An energy chain lies in a long sheet-metal tray behind a rail beam, and brackets hold the tray up. Design the bracket.

Zero is the beam's back face at mid-height. That face is flat from 191 mm below to 191 mm above zero. The tray's flat underside is 265 mm above zero, so that it clears the column tops. It is 280 mm wide and centred 237 mm behind the face. Where two lengths of tray meet, both rest on one bracket.

The worst-placed bracket carries 500 N at the tray's middle, and 100 N along the rail when the chain is pulled. The hall is wet; beam and tray are steel, and the bracket is welded to both and painted with them. There are fourteen on each pair of rails: 560 a year.

A flat plate standing on edge does the whole job, so the bracket is laser cut from 10 mm S355 and needs no bend.

Its root is 380 mm high, which uses nearly all the flat of the beam for the weld. The top edge runs from 102 to 367 mm behind the beam and so bears almost the whole width of the tray. The underside rises toward the tip, which is 20 mm high, because the bending fades there.

At 128 mm out the plate is 115 mm deep. The weight bends it with 500 × 109 / (10 × 115² / 6) = 2.5 MPa. The pull along the rail bends it the weak way: 100 × 109 / (115 × 10² / 6) = 6 MPa. The 10 mm edge also gives both tray ends a seat at a joint.

The part in CadQuery (millimetres):

```python
"""Tray bracket, lying flat: y is up from the beam's mid-height, and z runs along the rail. The beam's back face is at x = -1033, and the tray lies toward -x."""

import cadquery as cq

COLUMN_X = -1338
COLUMN = (440, 440, 16, 36)  # width, height, wall, corner
HEAD_PLATE = (640, 430, 40)
BEAM_PAD = 45
BEAM_BACK = COLUMN_X + COLUMN[0] / 2 + HEAD_PLATE[2] + BEAM_PAD
TRAY_Z = 265
TRAY_BRACKET = [(BEAM_BACK, -190), (-1067, -190), (-1161, 150), (-1400, 245), (-1400, TRAY_Z), (-1135, TRAY_Z), (BEAM_BACK, 190)]
TRAY_BRACKET_WALL = 10

result = cq.Workplane("XY").polyline(TRAY_BRACKET).close().extrude(TRAY_BRACKET_WALL)
```
